A cover is needed for the front of a linear motor's housing. It keeps the rod's wiper in place and is the face that the returning slide's buffers hit. x from the cover's front, y from the middle, z from the housing's underside.

- Housing recess: 38 wide, 6 deep, rear corners R5. The housing is slit below and closes by up to 0.15 mm a side when the motor is clamped.
- M3 threads in its feet at y ±13, z 4.5; a 12 mm slot lies between them.
- Rod: 20 mm, sliding, axis z 29.
- Wiper: ring of 36.8 mm outside diameter, bearing on the cover's back.
- Buffers: 14 mm across, at y ±10, z 47.5; 10 J together. In a runaway of 24 J the slide's end plate also lands flat on cover and housing.
- Nothing may stand proud of the housing's front. A moving rail passes at z 62.
- Yearly need: 300.

The recess fixes the thickness at 6 mm, and the buffers fix the height: their upper edge is at z 54.5, so the plate goes up to z 56, still 6 mm under the rail. It is milled from 6061-T6, since the outline is simple and the blows are spread over two 14 mm faces, and in a runaway over the housing's front too.

The width is 37.4 mm. The 0.3 mm left each side lets the housing close on the motor without gripping the cover, whose screws are tightened afterwards.

A 23 mm hole clears the rod by 1.5 mm all round and still leaves a broad ring behind which the wiper rests. The rear upright edges are rounded to 5 mm to match the recess.

Both M3 heads sink 3.2 mm, below the front face. Between them the plate is notched 12 mm wide, in line with the housing's slot.

The model, in build123d:

```python
"""Stator stop. Closes the bore: the wiper rests on its back, and the front buffers meet its face."""

from build123d import *

AXIS_Z = 29                     # motor axis
CLEARANCE = {2.5: 2.7, 3: 3.4, 4: 4.5, 5: 5.4, 6: 6.3}
LEAD_IN = 0.3
PAD_Y, RELIEF = 19, 0.5         # half the recess's width; the cover's lower edge above the housing's underside
SLOT_W = 12
STOP_T, STOP_TOP, STOP_R, STOP_PLAY = 6, 56, 5, 0.3
STOP_HOLE, STOP_GAP_Z = 23, 9
STOP_SCREWS = [(s * 13, 4.5) for s in (1, -1)]
M3_CBORE = (6, 3.2)
ARCH_R = 3.2
FRONT = (-1, 0, 0)
REAR = (1, 0, 0)
BELOW = (Align.CENTER, Align.CENTER, Align.MAX)


def on_face(normal, points):
    """Places on a face that looks along normal."""
    return Locations(*[Plane(p, z_dir=normal).location for p in points])


def on_end(normal, x, points):
    return on_face(normal, [(x, y, z) for y, z in points])


def hole(d, depth, lead_in=0):
    Cylinder(d / 2, depth, align=BELOW, mode=Mode.SUBTRACT)
    if lead_in:
        Cone(d / 2, d / 2 + lead_in, lead_in, align=BELOW, mode=Mode.SUBTRACT)


def both_sides(half):
    """An outline from its +y half."""
    return [*half, *[(-y, z) for y, z in reversed(half)]]


def stop_outline():
    with BuildSketch() as sketch:
        Polygon(*both_sides([(PAD_Y - STOP_PLAY, RELIEF), (PAD_Y - STOP_PLAY, STOP_TOP)]), align=None)
        RectangleRounded(SLOT_W, 2 * STOP_GAP_Z, ARCH_R, mode=Mode.SUBTRACT)
    return sketch.sketch


with BuildPart() as stop:
    extrude(Plane.YZ * stop_outline(), amount=STOP_T, dir=REAR)
    fillet([e for e in stop.edges().filter_by(Axis.Z).group_by(Axis.X)[-1] if abs(e.center().Y) > SLOT_W], STOP_R)
    with on_end(FRONT, 0, [(0, AXIS_Z)]):
        hole(STOP_HOLE, STOP_T, LEAD_IN)
    with on_end(FRONT, 0, STOP_SCREWS):
        hole(CLEARANCE[3], STOP_T)
        hole(*M3_CBORE)

result = stop.part
```
